This cross frame stands in a drone's thin plastic body and carries the aft end of the wing's mounting plate. The body is 86 mm wide and 90 mm deep outside, with a 1.1 mm wall and corner radii of 6 mm above and 16 mm below; from the centre line outward the deck falls and the belly rises by 1.5°. Heights are from the belly's outer face at the centre. The wing plate lies at 81.9 to 87.9 mm, with 12 mm tabs centred 20 mm to each side. A servo tray lies at 54 to 57 mm, with 7 mm tabs at 33.5 mm. A 3 mm doubler lines the right wall from 17 to 47 mm. Seam strips, 12 mm wide here, pass above 87.9 mm and below 2.1 mm. Leads need a central way of 40 × 40 mm. The wing lifts with 35 N, and the tray pushes fore and aft with up to 60 N. Yearly need: 200.

Everything that meets this frame arrives at a set place, so the frame doubles as the jig. Laser-cut 3 mm plywood gives accurate slots without a tool, and it glues well.

The outline leaves a 0.1 mm glue line to the wall. Slots have 0.2 mm of play. Those for the wing plate are open at the top, because less than 1 mm of wood would remain above them. The seam strips get open notches above and below, and the right edge is let in 3 mm for the doubler.

The window is 52 × 50 mm with 8 mm corners. It passes the leads and still leaves a 6.8 mm bar under the wing plate's slots. Lift leaves through the glued edge: 35 N over about 730 mm² is 0.05 MPa.

The model, in build123d:

```python
"""Wing frame. Its own x runs to the left and y up, and z forward from its aft face.

The belly's outer face is at y = 28, so every height here is 28 more than in the brief.
"""

import math
from build123d import *

DECK = 118
BELLY = 28
HALF_WIDTH = 43
TAIL_X, NOSE_X = 90, 876  # the shell's ends
WALL = 1.1
DRAFT = 1.5  # deck and belly fall away from the centre seam
BOND = 0.1
REAR_ROWS = [(TAIL_X, 15, 94, DECK, 6, 7), (140, 19.5, 79, DECK, 6, 10), (210, 26, 56, DECK, 6, 13), (280, 32.5, 39, DECK, 6, 15),
             (350, 38.5, 29, DECK, 6, 16), (400, 42, BELLY, DECK, 6, 16), (440, HALF_WIDTH, BELLY, DECK, 6, 16)]
NOSE_ROWS = [(780, HALF_WIDTH, BELLY, DECK, 6, 16), (805, 42, 29, DECK, 6, 16), (828, 37.5, 34, 117.5, 8, 18), (850, 29.5, 46, 112, 14, 20),
             (866, 21.5, 60.5, 105, 18, 19), (872, 19.2, 64.6, 103.2, 18, 18), (NOSE_X, 19, 65, 103, 18, 18)]
BODY_ROWS = REAR_ROWS + NOSE_ROWS
SEAM_NECK = 12
PLY, PLATE_T, TAB_W, TAB_Y, TAB_PLAY = 3, 6, 12, 20, 0.2
WING_FRAME_X = 507
SERVO_TRAY_Z = 82
PLATE_Z = 109.9
SERVO_TAB_Y = 33.5
SERVO_TAB_W = 7
DOUBLER, DOUBLER_Z = (76, 30), 45  # inside the right wall


def sin(degrees):
    return math.sin(math.radians(degrees))


def cos(degrees):
    return math.cos(math.radians(degrees))


def tan(degrees):
    return math.tan(math.radians(degrees))


def row_at(rows, x):
    """The row at x, and its slopes, on smooth curves that pass through the rows and never overshoot them."""
    rates = [[(v - u) / (b[0] - a[0]) for u, v in zip(a, b)] for a, b in zip(rows, rows[1:])]
    slopes = [rates[0], *([2 * p * q / (p + q) if p * q > 0 else 0 for p, q in zip(a, b)] for a, b in zip(rates, rates[1:])), rates[-1]]
    k = max(0, min(len(rows) - 2, sum(r[0] <= x for r in rows) - 1))
    h = rows[k + 1][0] - rows[k][0]
    t = (x - rows[k][0]) / h
    ends = list(zip(rows[k], rows[k + 1], slopes[k], slopes[k + 1]))
    return ([(1 + 2 * t) * (1 - t) ** 2 * a + t * (1 - t) ** 2 * h * p + t * t * (3 - 2 * t) * b + t * t * (t - 1) * h * q for a, b, p, q in ends],
            [6 * t * (t - 1) * (a - b) / h + (1 - t) * (1 - 3 * t) * p + t * (3 * t - 2) * q for a, b, p, q in ends])


def section(rows, x, inset=0, past=None):
    """The outline at x, inset from the skin: whole, or its left half reaching past the centre plane."""
    (_, w, low, high, upper, lower), slope = row_at(rows, x)
    w, low, high = w - inset * math.hypot(1, slope[1]), low + inset * math.hypot(1, slope[2]), high - inset * math.hypot(1, slope[3])
    upper, lower, turn = upper - inset, lower - inset, 90 - DRAFT
    top = high - tan(DRAFT) * (w - upper) - upper / cos(DRAFT)
    bottom = low + tan(DRAFT) * (w - lower) + lower / cos(DRAFT)
    shoulder = [Vector(x, w - upper + upper * cos(a), top + upper * sin(a)) for a in (turn, turn / 2, 0)]
    chine = [Vector(x, w - lower + lower * cos(a), bottom - lower * sin(a)) for a in (0, turn / 2, turn)]
    over = past or 0
    ridge, keel = Vector(x, -over, high + over * tan(DRAFT)), Vector(x, -over, low - over * tan(DRAFT))
    side = [Edge.make_line(ridge, shoulder[0]), Edge.make_three_point_arc(*shoulder), Edge.make_line(shoulder[2], chine[0]),
            Edge.make_three_point_arc(*chine), Edge.make_line(chine[2], keel)]
    return Wire(side + ([e.mirror(Plane.XZ) for e in side[::-1]] if past is None else [Edge.make_line(keel, ridge)]))


def frame_outline(x):
    return Face(Plane.YZ.offset(x).to_local_coords(section(BODY_ROWS, x, WALL + BOND)))


def tab_slots(z, thickness=PLY, y=TAB_Y, width=TAB_W):
    with BuildSketch() as slots:
        with Locations((y, z + thickness / 2), (-y, z + thickness / 2)):
            Rectangle(width + TAB_PLAY, thickness + TAB_PLAY)
    return slots.sketch


STRIP_UNDER = PLATE_Z + PLATE_T  # the deck's strips lie level with the wing plate's top
STRIP_OVER = BELLY + DECK - STRIP_UNDER


def seam_notches(keel=None):
    """For the necks of the joining strips; keel is the height of that strip's top."""
    with BuildSketch() as notches:
        with Locations((0, STRIP_UNDER + 3), *([(0, keel - 3)] if keel else [])):
            Rectangle(SEAM_NECK + TAB_PLAY, 6)
    return notches.sketch


with BuildPart() as part:
    with BuildSketch():
        add(frame_outline(WING_FRAME_X))
        add(tab_slots(SERVO_TRAY_Z, PLY, SERVO_TAB_Y, SERVO_TAB_W), mode=Mode.SUBTRACT)
        add(tab_slots(PLATE_Z, 2 * PLATE_T), mode=Mode.SUBTRACT)
        add(seam_notches(STRIP_OVER), mode=Mode.SUBTRACT)
        with Locations((0, 78)):
            RectangleRounded(52, 50, 8, mode=Mode.SUBTRACT)
        with Locations((WALL + BOND - HALF_WIDTH, DOUBLER_Z + DOUBLER[1] / 2)):
            Rectangle(2 * PLY, DOUBLER[1] + TAB_PLAY, mode=Mode.SUBTRACT)
    extrude(amount=PLY)

result = part.part
```
